- A cable junction box sits on a flat bar along a robot's forearm, held by two screws close together. This part stops it from being dragged backwards when someone tugs a cable.
- Datum: the middle of the bottom edge of the box's front face.
- The bar's front end is flush with that face. It is 32 mm wide and reaches 6 mm down from the datum.
- The box is 2 mm aluminium with a pilot hole for a 3.5 mm tapping screw, 11 mm above the datum.
- Tug: about 100 N.
- One per robot, 25 a year, outdoors.

Box and bar end in one plane, so a flat tab screwed to the box and hanging over the bar's end is enough. No bend is needed.

It reaches 15 mm below its screw, which covers 4 of the bar's 6 mm and doesn't stick out beneath. The bar pushes there with 100 N, some 13 mm under the hole, which bends the tab with 1.3 N m. Across the hole, 12 mm of 2 mm steel takes this at about 160 MPa. Aluminium sheet of that thickness would be close to yielding.

The 7 mm above the hole bear on the box and keep the tab upright. It is 16 x 22 mm with 2 mm corner radii and a 4 mm hole, laser-cut and zinc plated against rust.

The model, in build123d:

```python
"""Junction tab.

The origin is the hole's centre on the face that lies against the box, 11 mm above the datum; y points up, z forward, away from the box.
"""

from build123d import *

CUT = Mode.SUBTRACT
SHEET = 2


def block(x, y, z, mode=Mode.ADD, r=0, about=Axis.Z):
    """A box between limits, with the edges along one axis rounded."""
    box = Solid.make_box(abs(x[1] - x[0]), abs(y[1] - y[0]), abs(z[1] - z[0]), Plane((min(x), min(y), min(z))))
    add(box.fillet(r, box.edges().filter_by(about)) if r else box, mode=mode)


def both(size):
    return (-size / 2, size / 2)


def pierce(points, d, plane=Plane.XY, span=(-30, 30)):
    """Plain holes through sheet."""
    with BuildSketch(plane.offset(span[0])) as holes:
        with Locations(*points):
            Circle(d / 2)
    extrude(holes.sketch, span[1] - span[0], mode=CUT)


with BuildPart() as p:
    block(both(16), (-15, 7), (0, SHEET), r=2)
    pierce([(0, 0)], 4)

result = p.part
```
